A quadcopter's front right arm is an open PC-ABS channel with wires in it. Design the piece that closes it and helps it resist twist: a 10 N push at the motor, 24 mm off the arm's middle, makes 240 N mm.

Measure u along the arm from its fold axis and v sideways, positive away from the body when folded. The opening is to be closed from u 7.4, just short of the hinge's ring. At the face it spans v -1.19 to 6.89 there and, as the walls are drafted, narrows evenly to -1.1 to 6.8 near the pod, then widens into the round motor pod, centred at u 88.5, v -2.2. The wires leave through a notch in the wall at v -2.2, which reaches from u 6.7 to 11.1 at the face. The arm's face is level to u 8 and falls 3.5 mm by u 76.5; finish flush with it. Supports lie 1.1 mm below the face.

Two ledges 1.1 mm thick stand level with those supports, at u 13.8 to 16 and 42.8 to 45, from v 5 to the wall, free underneath. The leg's cap covers the pod end, and its 3 mm hexagonal peg enters 1.1 mm deep at u 82.3, v -2.2. We build 100,000 a year.

An open channel of thin walls twists easily; closed all round, it becomes a tube more than fifty times stiffer. That only works if the seams can't slip, so the strip is cemented along both sides, save across the wires' notch. ABS suits, since one solvent softens it and the PC-ABS arm alike.

The strip is 1.1 mm thick to lie flush, follows the arm's fall, and leaves about 0.06 mm at each side of its underside and up to 0.09 mm at its face, a gap that draws the cement in. For that it tapers with the opening, and is 0.08 mm wider at each side by the hinge than by the pod. With parallel sides the gap by the hinge would be 0.14 mm at the strip's underside and 0.17 mm at its face, too wide for a thin solvent to bridge. Two L-shaped hooks hold it down while the cement sets. It is laid in 2.1 mm toward the motor and slid back, and each hook then reaches 1.8 mm under its ledge with 0.15 mm of play. The pod end is a tongue with a hexagonal hole, 3.2 mm across flats, and the leg's peg in it stops the strip from sliding out again.

The hooks are undercut, so the injection mould needs slides for them.

The part in CadQuery (millimetres):

```python
"""Front right arm cover.

x is u and y is v. z counts up from the top of the drone's body, which lies on its back: the arm's face is at z 42.5 by the hinge and 39 by the pod.
"""

import math
import cadquery as cq

ARM_INNER = -2.2
ARM_OUTER = 7.9
ARM_WALL = 1.1
ARM_COVER_T = 1.1
CLIP_U, CLIP_L, CLIP_V, CLIP_T, CLIP_PLAY = (16, 45), 2.2, (5, 6.55), 1.1, 0.15
LENGTH, ROOT, FACE = 88.5, 42.5, 39
FLARE, FLARE_RADIUS, TIP_RADIUS = 14, 12, 3
KEY_U = -6.2
KEY_AF = 3


def inset_corners(corners, inset):
    """The corners of a counterclockwise polygon, with its sides moved inward by inset."""
    moved = []
    for (x0, y0), (x, y), (x1, y1) in zip(corners[-1:] + corners[:-1], corners, corners[1:] + corners[:1]):
        a, b = math.atan2(y - y0, x - x0), math.atan2(y1 - y, x1 - x)
        reach = inset / (1 + math.cos(b - a))
        moved.append((x - reach * (math.sin(a) + math.sin(b)), y + reach * (math.cos(a) + math.cos(b))))
    return moved


def arm_top(drop=0.0):
    """The line of the arm's open face, from root to pod."""
    line = [(-15, ROOT), (8, ROOT), (LENGTH - 12, FACE), (LENGTH + 15, FACE)]
    return [(u, z - drop) for u, z in line]


# The strip that closes the channel, inset from the arm's sides
wider = 0.08  # at each side by the hinge, where the front arm is higher and its drafted walls stand further apart
inset = ARM_WALL + 0.08
plan = inset_corners([
    (6.3, ARM_INNER - wider),
    (LENGTH - FLARE, ARM_INNER),
    (LENGTH - 5.2, ARM_INNER - FLARE + 5.2),
    (LENGTH - 2.3, ARM_INNER - 2.6),
    (LENGTH - 1.4, ARM_INNER),
    (LENGTH - 2.3, ARM_INNER + 2.6),
    (LENGTH - 3.4, ARM_INNER + 6),
    (LENGTH - 3.4, ARM_OUTER),
    (LENGTH - 12, ARM_OUTER),
    (6.3, ARM_OUTER + wider),
], inset)
middle = (FACE + ROOT) / 2
side = cq.Workplane("XZ").polyline(arm_top(ARM_COVER_T) + arm_top()[::-1]).close().extrude(20, both=True)
cover = (
    cq.Workplane("XY", origin=(0, 0, FACE - 2))
    .polyline(plan).close()
    .extrude(ROOT - FACE + 4)
    .edges(cq.selectors.NearestToPointSelector((*plan[1], middle))).fillet(FLARE_RADIUS + inset)
    .edges(cq.selectors.NearestToPointSelector((*plan[4], middle))).fillet(TIP_RADIUS - inset)
    .intersect(side)
)

key = (
    cq.Workplane("XY", origin=(LENGTH + KEY_U, ARM_INNER, FACE - 2))
    .polygon(6, 2 * (KEY_AF + 0.2) / math.sqrt(3))
    .extrude(3)
)
cover = cover.cut(key)

# Hooks; the leg's peg in the hexagon keeps them from sliding back
cover_fall = (ROOT - FACE) / (LENGTH - 20)
v0, v1 = CLIP_V[0] + 0.1, CLIP_V[1] - 0.25
for u in CLIP_U:
    z = ROOT - cover_fall * (u - 8) - ARM_COVER_T  # the level of the cover's underside there
    toe, heel, foot = u - CLIP_L + 0.4, u + CLIP_PLAY, z - CLIP_T - CLIP_PLAY
    hook = (
        cq.Workplane("XZ", origin=(0, v1, 0))
        .polyline([(heel, z + 0.3), (heel + 1.3, z + 0.3), (heel + 1.25, foot - CLIP_T), (toe, foot - CLIP_T),
                   (toe, foot - 0.3), (toe + 0.6, foot), (heel, foot)])
        .close()
        .extrude(v1 - v0)
    )
    cover = cover.union(hook)

result = cover
```
